A folding arm of a multicopter swings about an upright post between two plates. Design that post. Heights are from the lower plate's inner face, in mm.

- The plates are 2 thick, with inner faces 29 apart and 5.5 holes in line. It must locate both and keep them apart.
- An M4 bolt passes through and is drawn to 1.5 N m, about 1.9 kN.
- The arm has two ears with 8.0 bores, at heights 1.75 to 5.5 and 23.5 to 27.25.
- Under the lower ear lies a friction washer, 16 across, 8.1 bore, 0.5 thick. It needs a smooth support, not the plate. It carries 600 N from springs of 8.2 bore above the upper ear, and 110 N more at full thrust.
- Leads up to 2.6 in diameter pass close by between the ears.
- Turned by hand, outdoors, no oiling. 2,000 a year.

Every face is round about one axis, so it is turned from bar. Stainless 303 cuts freely and doesn't rust under an unoiled joint.

A flange 16 mm across and 1.25 mm thick carries the friction washer at the height the lower ear needs. The shank is 7.95 mm, which leaves 0.05 mm of play in the ears.

Flange and shoulder stand exactly 29 mm apart and take the bolt's clamping. The 5.45 mm spigots beyond them are 1.5 mm long. Being shorter than the plate is thick, they never hold the bolt's head or nut off the plates.

Between the ears, from 6 to 23 mm, the shank is waisted to 5.6 mm to make room for the leads. Over the 4.2 mm bore that leaves 10.8 mm² of metal. The springs bear 0.6 of the bolt's 1.9 kN, and the other 1.3 kN gives about 120 MPa. This is the most stressed section, so the waist goes no deeper.

CAD program (FreeCAD, mm):

```python
"""Pivot sleeve. A spigot enters each plate, and the bolt clamps the plates on its flange and shoulder; the waist leaves room for the leads."""

import FreeCAD as App
import Part
from FreeCAD import Vector

PLATE_GAP = 29
INSIDE = PLATE_GAP / 2  # arm axis to the plates' inner faces
M4_CLEAR = 4.2
KEY_H = 1.5
PIVOT_D, PIVOT_PLAY, SLEEVE_LEAD = 8, 0.05, 0.3
PIVOT_HOLE, SLEEVE_FLANGE, SLEEVE_WAIST_D, SLEEVE_WAIST_L, SLEEVE_WAIST_R = 5.5, 1.25, 5.6, 17, 1.5
THRUST_D = 16


def half_section(points):
    """The (radius, z) corners of a round piece, ready to revolve."""
    corners = [Vector(r, 0, z) for r, z in points]
    return Part.Face(Part.makePolygon(corners + corners[:1]))


SLEEVE_R, SPIGOT_R = (PIVOT_D - PIVOT_PLAY) / 2, (PIVOT_HOLE - PIVOT_PLAY) / 2
SLEEVE_TOP = [(SPIGOT_R - SLEEVE_LEAD, PLATE_GAP + KEY_H), (SPIGOT_R, PLATE_GAP + KEY_H - SLEEVE_LEAD), (SPIGOT_R, PLATE_GAP), (SLEEVE_R - SLEEVE_LEAD, PLATE_GAP),
              (SLEEVE_R, PLATE_GAP - SLEEVE_LEAD), (SLEEVE_R, SLEEVE_FLANGE), (THRUST_D / 2, SLEEVE_FLANGE)]
SLEEVE_FOOT = [(THRUST_D / 2, 0), (SPIGOT_R, 0), (SPIGOT_R, SLEEVE_LEAD - KEY_H), (SPIGOT_R - SLEEVE_LEAD, -KEY_H)]

axis = Vector(0, 0, 1)
bore_r = M4_CLEAR / 2
sleeve = half_section([(bore_r, PLATE_GAP + KEY_H), *SLEEVE_TOP, *SLEEVE_FOOT, (bore_r, -KEY_H)]).revolve(Vector(), axis, 360)

# The waist is a round-ended groove
inner = SLEEVE_WAIST_D / 2
middle = inner + SLEEVE_WAIST_R
outer = inner + 2 * SLEEVE_WAIST_R
low, high = INSIDE - SLEEVE_WAIST_L / 2, INSIDE + SLEEVE_WAIST_L / 2
a = Vector(inner, 0, high - SLEEVE_WAIST_R)
b = Vector(outer, 0, high - SLEEVE_WAIST_R)
c = Vector(outer, 0, low + SLEEVE_WAIST_R)
d = Vector(inner, 0, low + SLEEVE_WAIST_R)
slot = Part.Wire([
    Part.Arc(a, Vector(middle, 0, high), b).toShape(),
    Part.LineSegment(b, c).toShape(),
    Part.Arc(c, Vector(middle, 0, low), d).toShape(),
    Part.LineSegment(d, a).toShape(),
])
waist = Part.Face(slot).revolve(Vector(), axis, 360)

result = sleeve.cut(waist)
Part.show(result)
```
